A small computer rides outside on a survey drone, in a case of 78 × 108 mm. Design the lid that seals it against rain and jets.

Zero is the middle of the case's rim, with z outward. The rim is 4.4 mm wide all round and carries a foam strip, 2 mm wide, that stands 0.5 mm proud and must be pressed flat everywhere. Four posts, 7 mm in diameter, stand inside the corners at (±34, ±41) and take 2.2 mm screws. Inside, the highest part is a network socket at the −y end, whose top lies 5.5 mm below the rim. A light pipe of 3 mm comes out at (−25, −25).

The foam's push is the main load. The lid comes off for service only. One per aircraft, 100 a year.

Between two screws 82 mm apart, a plain lid would bow off the foam, so stiffness decides the shape. The plate is 2.5 mm thick, with ribs 1.8 wide and 5 deep just inside the rim. For a strip of edge 10 mm wide, the rib raises the stiffness almost tenfold. Deeper ribs would touch the network socket, which they clear by 0.5 mm.

The ribs also centre the lid, with 0.3 mm of play to the rim. They stop short of the corner posts.

It is printed in PA12 powder with the outer face down, for a smooth face. The screws pass 2.5 mm holes, and their heads are sunk in 4.6 mm bores that leave 1.2 mm to clamp. The holes go through the lid 0.65 mm inside the foam, so water would get past dry heads and into the case. Each screw is therefore set with a ring of neutral silicone sealant under its head, which cures for a day before the drone meets rain. At each service the old sealant is cleaned off and fresh put on. The light pipe has a 3.2 mm hole, which its glue closes. The outer edge has a 0.8 mm chamfer. A row of blind dimples and a shallow recess with a grip mark the face; none goes through.

The model, in OpenSCAD:

```openscad
// Computer lid.

$fn = 96;
eps = 0.01;

GLUE = 0.2;
COMPUTER = [78, 108, 30];
COMPUTER_LID = 2.5;
COMPUTER_SCREWS = [for (x = [34, -34], y = [41, -41]) [x, y]];
COMPUTER_LEDGE = 4.4;  // the ledge carries the gasket, and ribs keep the lid flat on it
LID_RIB = [1.8, 5];
STATUS_LAMP = [-25, -25];
CLEAR_SMALL = 2.5;

w = COMPUTER[0];
h = COMPUTER[1];
corner = 3;
edge = 0.8;  // chamfer around the top

module block(x0, x1, y0, y1, z0, z1, r = 0) {
    translate([0, 0, z0])
        linear_extrude(z1 - z0)
            offset(r = r) offset(delta = -r)
                translate([x0, y0]) square([x1 - x0, y1 - y0]);
}

// Upright bosses or holes.
module posts(d, spots, z0, z1) {
    for (p = spots)
        translate([p[0], p[1], z0]) cylinder(d = d, h = z1 - z0);
}

module plate() {
    hull()
        for (x = [-1, 1] * (w / 2 - corner), y = [-1, 1] * (h / 2 - corner))
            translate([x, y, 0]) {
                cylinder(r = corner, h = COMPUTER_LID - edge);
                translate([0, 0, COMPUTER_LID - edge])
                    cylinder(r1 = corner, r2 = corner - edge, h = edge);
            }
}

module ribs() {
    t = LID_RIB[0];
    depth = LID_RIB[1];
    x = w / 2 - COMPUTER_LEDGE - 0.3;
    y = h / 2 - COMPUTER_LEDGE - 0.3;
    for (a = [0, 180])
        rotate([0, 0, a]) {
            block(x - t, x, 4.5 - COMPUTER_SCREWS[0][1], COMPUTER_SCREWS[0][1] - 4.5, -depth, eps);
            block(3 - x, x - 3, y - t, y, -depth, eps);
        }
}

module lid() {
    difference() {
        union() {
            plate();
            ribs();
        }
        posts(CLEAR_SMALL, COMPUTER_SCREWS, -eps, COMPUTER_LID + eps);
        posts(4.6, COMPUTER_SCREWS, 1.2, COMPUTER_LID + eps);  // silicone sealant under the heads closes these holes, which lie inside the foam
        posts(2, [for (k = [-2:2]) [14 * k, h / 2 - 7]], COMPUTER_LID - 0.6, COMPUTER_LID + eps);  // a row of blind dimples
        posts(3 + GLUE, [STATUS_LAMP], -eps, COMPUTER_LID + eps);
        block(8, 20, -17, -3, COMPUTER_LID - 1, COMPUTER_LID + eps, r = 1.5);  // a blind recess, which only marks the face
    }
    block(10, 18, -12, -8, COMPUTER_LID - 1 - eps, COMPUTER_LID, r = 1);  // and its grip
}

lid();
```
